Staff change a microscope's 30 W bulb by taking this part out from below, with bulb and holder on it; in place, it closes the opening. With the bulb's centre at x = y = 0 and the table at z = 0, the opening is 40.8 mm wide from y = -27 to 54.2, in a plate whose underside is at z = 5 and which has M3 nuts at (±29, 12). The bulb lies along y at z = 42; its porcelain holder seats at y = 52.5, reaches 25.5 mm forward, is 22 mm across, has M3 screws at x = ±15.5 and a 13 mm boss behind, and is pushed backward with 20 N when a bulb goes in. Drips can fall from a grille above, and the part needs an M4 earth stud and a 5 mm grommet hole for its wire.

The part has to be a lid, a bracket and a small roof, so one strip of 1.5 mm galvanised steel is laser-cut and bent twice. Zinc stands the lamp's heat and leaves bare metal for the earth stud.

The lid is 68 mm wide and starts at y = -33, so it overlaps the opening at the front and, up to y = 48, at the sides. At the rear the upright itself fills the opening to within 0.2 mm. The lid and its 2.4 mm screw heads still clear the table by about 1 mm.

The upright is 40 mm wide and passes the opening with 0.4 mm a side. A 20 N push at the bulb's height bends its foot with 20 x 37 / 15 mm³ = 49 MPa, well within mild steel. At z = 59.5 the top turns forward to y = 27, which covers the holder's full depth. A 14 mm hole clears the boss, and 4.2 mm holes take clinched nuts for the holder's screws.

CAD program (FreeCAD, mm):

```python
"""Lamp door."""

import math
import FreeCAD as App
import Part
from FreeCAD import Vector

PLATE_Z = 5
SHEET = 1.5
LAMP_Z, DOOR_FRONT, DOOR_BACK, DOOR_W, DOOR_LEG_W, DOOR_ROOF = 42, -33, 54, 68, 40, 24
UP = Vector(0, 0, 1)
BACK = Vector(0, 1, 0)
SIDES = (-1, 1)


def outline(points):
    """A polygon with square corners; the number beside a point rounds that corner."""
    corners = []
    for i, (p, r) in enumerate(points):
        a = (points[i - 1][0] - p).normalize()
        b = (points[(i + 1) % len(points)][0] - p).normalize()
        corners.append((p + a * r, p + (a + b) * (r * (1 - math.sqrt(0.5))), p + b * r, r))
    edges = []
    for i, (start, middle, end, r) in enumerate(corners):
        edges.append(Part.makeLine(corners[i - 1][2], start))
        if r:
            edges.append(Part.Arc(start, middle, end).toShape())
    return Part.Face(Part.Wire(edges))


def both(half):
    """The right half of an outline, and its mirror image."""
    return half + [(-x, y, r) for x, y, r in half[::-1]]


CLINCH = 4.2  # hole for self-clinching M3 nuts
DOOR_HOLES = [(x * 29, 12) for x in SIDES]
EARTHS = [(-13, 36)]
DOOR_FLAT = both([(DOOR_W / 2, DOOR_FRONT, 3), (DOOR_W / 2, DOOR_BACK - 6, 2)])
DOOR_LEG = LAMP_Z + 8
HOLDER_HOLES = [(x * 15.5, LAMP_Z) for x in SIDES]
EARTH_EYE = (-6, 14)
DOOR_EYES = {(0, LAMP_Z): 14, EARTH_EYE: 5}  # for the holder's boss and the earth wire's grommet

bend, half, low = DOOR_BACK - 2 * SHEET, DOOR_LEG_W / 2, PLATE_Z - SHEET
top = low + DOOR_LEG + 4 * SHEET

plate = outline([(Vector(x, y, low), r) for x, y, r in DOOR_FLAT]).extrude(UP * SHEET)

# Side view of the leg and roof, bent from one strip
strip = [
    (bend - 4, low, 0),
    (DOOR_BACK, low, 2 * SHEET),
    (DOOR_BACK, top, 2 * SHEET),
    (bend - DOOR_ROOF, top, 0),
    (bend - DOOR_ROOF, top - SHEET, 0),
    (DOOR_BACK - SHEET, top - SHEET, SHEET),
    (DOOR_BACK - SHEET, PLATE_Z, SHEET),
    (bend - 4, PLATE_Z, 0),
]
leg = outline([(Vector(-half, y, z), r) for y, z, r in strip]).extrude(Vector(DOOR_LEG_W, 0, 0))
door = plate.fuse(leg).removeSplitter()

holes = [Part.makeCylinder(3.4 / 2, 6, Vector(x, y, 0), UP) for x, y in DOOR_HOLES]
holes += [Part.makeCylinder(d / 2, 3, Vector(x, DOOR_BACK - 2, z), BACK) for (x, z), d in DOOR_EYES.items()]
holes += [Part.makeCylinder(CLINCH / 2, 3, Vector(x, DOOR_BACK - 2, z), BACK) for x, z in HOLDER_HOLES]
holes += [Part.makeCylinder(4 / 2, 6, Vector(x, y, 0), UP) for x, y in EARTHS]

result = door.cut(holes).removeSplitter()
Part.show(result)
```
